Inside a robot's shoulder joint, the thin steel cup of a strain-wave reducer is screwed by its floor to the arm's aluminium hub. A part is needed on top of that floor, under the screw heads. Heights are from the hub's face.

- The cup's floor is 3 mm thick and 52 mm across, with a 26 mm bore.
- The hub has a 26 mm bore, 4.5 mm deep, on the joint's axis. The cup must be centred on it.
- Eight M8 screws on a 40 mm circle.
- Peak torque of 300 N·m passes by friction alone.
- The input shaft's 22 × 6 mm pilot bearing ends at height 8.5. It must be carried on the same axis and slide, on a shim of about 0.4 mm.
- Beside the shaft, spinning parts start at height 21.
- The space is filled with grease.
- 400 a year are needed.

Friction must carry 300 / 0.02 = 15 kN at the screw circle, 1.9 kN a screw. At a coefficient of 0.15 each screw has to clamp with 12.5 kN. Under an M8 head that is about 180 MPa, so the part is steel, C45, with a 5 mm flange that spreads the load over the cup's whole 52 mm floor.

A spigot 0.005 mm under 26 mm reaches through the cup and 4 mm into the hub, and so centres one on the other. It stops 0.5 mm short of the bore's floor.

The pilot bearing's seat is bored from the top, 22.01 mm wide and 6 mm deep, so the ring slides. Below it the bore narrows to 20 mm, which leaves a ledge for the shim. Spigot and seat are ground after turning, because any error between them appears as run-out of the wave generator. With the screw heads on top, the stack ends at height 16, clear of the spinning parts.

CAD program (build123d, mm):

```python
"""J2 cup clamp. z = 0 is the seat on the fork's fixed cheek; the hub's face, from which the brief's heights count, lies at z = -23."""

import math
from collections import namedtuple
from build123d import *

J2_OFFSET = 50
J2_DROP = 380
X = Vector(1, 0, 0)
Y = Vector(0, 1, 0)
CLEARANCE = {2.5: 2.9, 3: 3.4, 4: 4.5, 5: 5.5, 6: 6.6, 8: 9, 10: 11}
PITCH = {2.5: 0.45, 3: 0.5, 4: 0.7, 5: 0.8, 6: 1, 8: 1.25, 10: 1.5}
Holes = namedtuple("Holes", "at out d depth thread reamed fine", defaults=(0, False, 0))
Seat = namedtuple("Seat", "at out d depth lead island", defaults=(0, 0))


def frame(at, out, across=None):
    """A place whose z axis points along out."""
    return Plane(at, across or (Y if abs(out.X) > 0.9 else X), out).location


def axis_of(place):
    return Plane(place).z_dir


def spots(place, points, z=0):
    return [(place * Pos(x, y, z)).position for x, y in points]


def circle(pcd, count, first=0):
    turns = [math.radians(first + 360 * k / count) for k in range(count)]
    return [(pcd / 2 * math.cos(t), pcd / 2 * math.sin(t)) for t in turns]


Cup = namedtuple("Cup", "size flange width length pilot pcd count screw cup boss bore out_pcd out_count out_screw grams")
C32 = Cup(32, 110, 14, 28, 90, 100, 12, 5, 81, 52, 26, 40, 8, 8, (470, 110, 310))
CUP_BOSS = 3
CLAMP_T = 5
Bearing = namedtuple("Bearing", "name bore outer width ring")
X6812 = Bearing("6812 X-2RS C3, four-point contact", 60, 78, 10, 66)
B6812 = Bearing("6812-2RS", 60, 78, 10, 66)
B6001 = Bearing("6001-ZZ", 12, 28, 8, 17)
B6900 = Bearing("6900-ZZ", 10, 22, 6, 13.8)
Seal = namedtuple("Seal", "shaft outer width")
Pot = namedtuple("Pot", "d bore flange_t")
Fork = namedtuple("Fork", "centre cup seat half web pot main cap_t input pilot input_seal seal seal_t "
                          "support stub_bore stub_flange stub_pcd stub_screw first belt_way")
J2 = Fork((J2_OFFSET, -J2_DROP), C32, 57, 46, 18, Pot(90, 85, 5), X6812, 6.5, B6001, B6900, Seal(15, 30, 5), 105, 6, B6812, 52, 84, 76, 4, 15, -121)
PILOT = 4
LEAD = 0.5
SNUG, CLOSE = 0.005, 0.01  # the play of the spigot in cup and hub, and of the pilot bearing in its seat
REBATE = 0.75
SPACER = 2
Levels = namedtuple("Levels", "cup clamp hub spline collar seal cap bearing spacer pulley")


def levels(fork):
    """Where the pieces along a fork's input shaft begin, from the cheek's seat; clamp is the clamp's top, and hub the wave generator's."""
    spline, collar = fork.pot.flange_t, fork.input_seal.width + 1
    cup, cap = spline - fork.cup.length, spline + fork.cup.width
    bearing = cap + REBATE
    spacer = bearing + fork.input.width
    return Levels(cup, cup + CUP_BOSS + CLAMP_T, spline - collar, spline, bearing - collar, bearing - collar + 0.75, cap, bearing, spacer, spacer + SPACER)


def revolved(points, place=Pos(), mode=Mode.ADD):
    """Turns the half section (r, z) about the z axis of the place; a third number rounds that corner."""
    with BuildSketch(Plane(place * Plane.XZ.location)) as section:
        Polygon(*(point[:2] for point in points), align=None)
        for r, z, blend in (point for point in points if len(point) > 2):
            fillet(section.vertices().sort_by_distance((r, z))[0], blend)
    revolve(section.sketch, Axis(place), mode=mode)


def cutter(cut):
    r, middle = cut.d / 2, [(0, -cut.depth), (0, 0)]
    rim, places = [(r, 0)], [cut.at] if isinstance(cut, Seat) else cut.at
    if isinstance(cut, Holes):
        if 0 < cut.thread < cut.depth:
            r -= PITCH[cut.d] / 2
            rim += [(cut.d / 2, -cut.thread), (r, -cut.thread)]
    elif cut.island:
        boss = cut.island / 2
        middle = [(boss, -cut.depth), *[(boss, -cut.lead)] * bool(cut.lead), (boss - cut.lead, 0)]
    elif cut.lead:
        rim = [(r + cut.lead, 0), (r, -cut.lead)]
    section = Face(Wire.make_polygon([(x, 0, z) for x, z in [*rim, (r, -cut.depth), *middle]]))
    tool = Solid.revolve(section, 360, Axis.Z)
    return [frame(at, cut.out) * Rot(0, 0, 7) * tool for at in places]


def machine(*cuts):
    """Cuts the seats, then drills and taps the holes."""
    for cut in cuts:
        if isinstance(cut, Seat):
            add(cutter(cut), mode=Mode.SUBTRACT)
    if holes := [tool for cut in cuts if isinstance(cut, Holes) for tool in cutter(cut)]:
        add(holes, mode=Mode.SUBTRACT)


def through(place, points, d, top, bottom=0, thread=False, reamed=False):
    return Holes(spots(place, points, top), axis_of(place) * math.copysign(1, top - bottom), d, abs(top - bottom), abs(top - bottom) * thread, reamed)


def stepped(steps, inside=False, edge=0.3):
    """The line (r, z) along steps (d, z0, z1) that follow each other upward, with its standing corners chamfered."""
    line, way = [], -1 if inside else 1
    for k, (d, z0, z1) in enumerate(steps):
        free = [not 0 <= n < len(steps) or way * (d - steps[n][0]) > 3 * edge for n in (k - 1, k + 1)]
        line += [(d / 2 - way * edge, z0), (d / 2, z0 + edge)] if free[0] else [(d / 2, z0)]
        line += [(d / 2, z1 - edge), (d / 2 - way * edge, z1)] if free[1] else [(d / 2, z1)]
    return line


def profile(outside, inside=(), edge=LEAD):
    """The outer and the inner line of a turned piece."""
    return stepped(outside, False, edge), stepped(inside, True, edge)


def turned(lines, place=Pos(), mode=Mode.ADD):
    outside, inside = lines
    revolved([*outside, *(inside[::-1] or [(0, outside[-1][1]), (0, outside[0][1])])], place, mode)


Turned = namedtuple("Turned", "lines cuts", defaults=({},))


def cup_clamp(fork, grinding=0):
    cup, pilot, z = fork.cup, fork.pilot, levels(fork)
    foot, under, floor = z.cup - PILOT, z.clamp - CLAMP_T, z.clamp - pilot.width
    return Turned(profile([(cup.bore - SNUG + grinding, foot, under), (cup.boss, under, z.clamp)],
                          [(pilot.outer - 2, foot, floor), (pilot.outer + CLOSE - grinding, floor, z.clamp)], 0.3),
                  {"screw holes": through(Pos(), circle(cup.out_pcd, cup.out_count), CLEARANCE[cup.out_screw], z.clamp, under)})


piece = cup_clamp(J2)

with BuildPart() as part:
    turned(piece.lines)
    machine(*piece.cuts.values())

result = part.part
```
